This plate closes the rear of a welded mover frame and ties its walls together. Sizes are from the machine's centre line and the floor.

- Two lengthwise walls, 12 mm thick, have inner faces at ±152. Each ends in a tab 12 × 30 mm, centred 75 up, that reaches 12 mm past the wall's end.
- Removable side plates have inner faces at ±298; their lower edge is 31 up here.
- A support block on each side plate reaches from 258 to 298, with its top at 67. It pushes up with 19 kN and, by a lip that rises 8 mm above that top in front of the plate, rearward with up to 10.5 kN. Its M6 screws come from below at 268 and 288.
- A sheet deck is welded along the top. Its underside is 115 up at the rear face and rises forward.
- A belly sheet lies against the underside at 20 up, with M5 screws at ±125.

Indoor use, powder coated with the frame. Quantity: 200 a year.

A flat laser-cut plate does all of this; 12 mm S355 welds to its neighbours and is thick enough for threads in its edges.

Slots of 12.4 × 30.4 mm take the wall tabs and locate the plate for welding. The lower edge is at 20 mm between the walls and rises to 31 mm outside them. At each end a notch from 254 mm outward puts a bearing edge at 67 mm, over the support block. Its inner corner has a 3 mm radius.

The ends are cantilevers. At a wall's outer face the lever is 278 − 164 = 114 mm and the plate is 95 mm high: 19 kN gives 120 MPa. The rearward push bends the plate about the deck's weld, 44 mm above it. Over the outer 84 mm that is roughly 230 MPa at the peak, below the 355 MPa yield.

The M5 and M6 edge threads are tapped after welding.

The model, in CadQuery:

```python
"""Rear plate, lying flat: x runs from the machine's centre line, y is the height above the floor, z = 0 is the rear face."""

import math
import cadquery as cq

PLATE = 12
FRAME_X = 310  # outer face of a side plate
FRAME_LOW = 20
END_LOW, END_TOP = 31, 119  # the clipped ends
BAY_X = FRAME_X - PLATE  # inner face of a side plate
WALL_X = 152  # inner face of an inner wall
WALL_OUT = WALL_X + PLATE
TAB_Z, TAB_H, TAB_PLAY = 75, 30, 0.4  # tabs and slots locate the plates for welding
DECK_T = 4
REAR_PLATE_TOP = END_TOP - DECK_T
BELLY_SCREW_X = 125
SHOE = (40, 25, 28)
SHOE_Z = 39
SHOE_X, SHOE_TOP, SHOE_SCREWS, SHOE_THREAD = BAY_X - SHOE[0] / 2, SHOE_Z + SHOE[2], (-10, 10), 14
EDGE_THREAD = 11  # depth of the threads in the plates' edges
ROLLER_X = 204
PITCH = {3: 0.5, 4: 0.7, 5: 0.8, 6: 1, 8: 1.25, 10: 1.5, 12: 1.75, 16: 2}


def turned(profile):
    """A piece turned about z from its half section, given as (r, z)."""
    return cq.Workplane("XZ").polyline(profile).close().revolve(360, (0, 0), (0, 1))


def drill_depth(d, thread):
    return thread + 3 * PITCH[d]


def blind_thread(d, thread):
    """A tapped hole down from z = 0, with the drill's run-on and point."""
    core, deep = (d - PITCH[d]) / 2, drill_depth(d, thread)
    return turned([(0, 0), (d / 2, 0), (d / 2, -thread), (core, -thread), (core, -deep), (0, -deep - core / math.tan(math.radians(59)))])


def edge_holes(xs, y, hole, thickness=PLATE):
    """Copies of a hole in the lower edge of a plate."""
    return (
        cq.Workplane("XZ", origin=(0, y, thickness / 2))
        .pushPoints([(x, 0) for x in xs])
        .eachpoint(hole.val(), useLocalCoordinates=True)
    )


top = REAR_PLATE_TOP

notch = BAY_X - SHOE[0] - 4
right = [(WALL_OUT, FRAME_LOW), (ROLLER_X, END_LOW), (notch, END_LOW), (notch, SHOE_TOP), (BAY_X, SHOE_TOP), (BAY_X, top)]
plate = (
    cq.Workplane("XY")
    .polyline(right + [(-x, z) for x, z in reversed(right)])
    .close()
    .pushPoints([(s * (WALL_X + PLATE / 2), TAB_Z) for s in (-1, 1)])
    .rect(PLATE + TAB_PLAY, TAB_H + TAB_PLAY)
    .extrude(PLATE)
)
plate = plate.edges(
    cq.selectors.NearestToPointSelector((-notch, SHOE_TOP, PLATE / 2))
    + cq.selectors.NearestToPointSelector((notch, SHOE_TOP, PLATE / 2))
).fillet(3)
plate = plate.cut(edge_holes([s * BELLY_SCREW_X for s in (-1, 1)], FRAME_LOW, blind_thread(5, EDGE_THREAD)))
plate = plate.cut(
    edge_holes([s * SHOE_X + x for s in (-1, 1) for x in SHOE_SCREWS], SHOE_TOP, blind_thread(6, SHOE_THREAD))
)

result = plate
```
